An electrical cabinet beside a dry grinding machine needs a roof that keeps abrasive dust out and carries the whole cabinet, about 145 kg, when it is lifted. It closes the top of a sheet steel shell, flush with its upper edge, in an opening 796 mm wide and 396 mm deep; at the rear, between the door frame's uprights, the door's hollow seal presses on it in a band 6 to 20 mm below the top. Two M12 eye bolts with 40 mm square washers underneath stand 370 mm to each side of the middle and 75 mm behind the cabinet's front, cable combs 112 mm wide are joined to the underside, centred 83 and 199 mm behind the front, as is a door switch's bracket at the rear right, and 20 roofs are needed a year.

At 20 a year, a tray of 2 mm DC01, laser cut and bent, needs no tooling of its own. It measures 796 x 396 mm and fills the shell's opening, so its edges can be welded to three walls and the door frame. The corners are relieved for the bends, and the weld must close the 4 mm notches.

All four sides are bent down by 25 mm. The rear one is the door seal's landing: the bend takes up the first 4 mm, and the seal's band from 6 to 20 mm lies wholly on the flat below it. The others give the welds a face along the walls and stiffen the sheet.

Two 13.5 mm holes take the eye bolts, close to the side flanges, so that the pull soon reaches the walls. Each eye carries 145 x 9.81 / 2 = 711 N. Round the edge of its square washer the sheet is sheared with only 711 / (160 x 2) = 2.2 MPa, but bending decides. With the wall 28 mm from the pull, and the washer taken as a disc of 20 mm radius, the moment is 711 / (4 x 3.14) x (1.3 x ln(56 / 20) + 0.35) = 96 N mm per mm of width, and the stress 6 x 96 / 2² = 144 MPa. DC01 may yield at 140 MPa, so the roof as drawn has no reserve for a jerk or a slanting sling, and can dish at the eyes. Before it is made, a 6 mm plate of S235, 85 mm wide and 150 mm deep, must take the place of each washer: welded into the front corner against both flanges, its upper edges chamfered by 2 mm for the bends, with a 13.5 mm hole for the eye. It carries the pull across the corner to two walls; as a beam 60 mm wide, less the hole, it bends with 711 x 40 x 92 / 132 / (46.5 x 6² / 6) = 71 MPa, against a yield of 235 MPa. The model below still lacks both plates. The rest of the top stays flat and unpierced, for combs and bracket to be welded on below.

The model, in OpenSCAD:

```openscad
// Cabinet roof.

$fn = 96;

SHEET = 2;
CLEARANCE_12 = 13.5;  // ISO 273, M12
CABINET_W = 800;
CABINET_D = 400;
FLANGE_H = 25;
CORNER_GAP = 0.2;
EYE_BOLT_Y = 75;
EYE_BOLT_INSET = 30;
eps = 0.01;

// The section of a flange, bent at an inner radius of one thickness.
module folded(h, t = SHEET) {
    translate([0, 2 * t]) square([t, h - 2 * t]);
    translate([2 * t, 0]) square([t, t]);
    intersection() {
        square(2 * t);
        translate([2 * t, 2 * t]) difference() {
            circle(r = 2 * t);
            circle(r = t);
        }
    }
}

// A flange along y with its outer face on x = 0; the bend stops short of the corners.
module flange(length, h, t = SHEET) {
    rotate([90, 0, 0])
        linear_extrude(length - 4 * t, center = true)
            folded(h, t);
    wall = length - 2 * (t + CORNER_GAP);
    translate([0, -wall / 2, 2 * t])
        cube([t, wall, h - 2 * t]);
}

// A sheet on z = 0 with flanges bent up at its left, right, front and back, and relieved corners.
module tray(w, d, h, t = SHEET) {
    translate([2 * t - w / 2, 2 * t - d / 2, 0])
        cube([w - 4 * t, d - 4 * t, t]);
    for (a = [0, 180]) {
        rotate([0, 0, a]) translate([-w / 2, 0, 0]) flange(d, h, t);
        rotate([0, 0, a + 90]) translate([-d / 2, 0, 0]) flange(w, h, t);
    }
}

module cabinet_tray() {
    translate([0, CABINET_D / 2, 0])
        rotate([180, 0, 0])
            tray(CABINET_W - 2 * SHEET, CABINET_D - 2 * SHEET, FLANGE_H);
}

module roof() {
    difference() {
        cabinet_tray();
        // Eye bolts
        for (side = [-1, 1])
            translate([side * (CABINET_W / 2 - EYE_BOLT_INSET), EYE_BOLT_Y, -SHEET - eps])
                cylinder(d = CLEARANCE_12, h = SHEET + 2 * eps);
    }
}

roof();
```
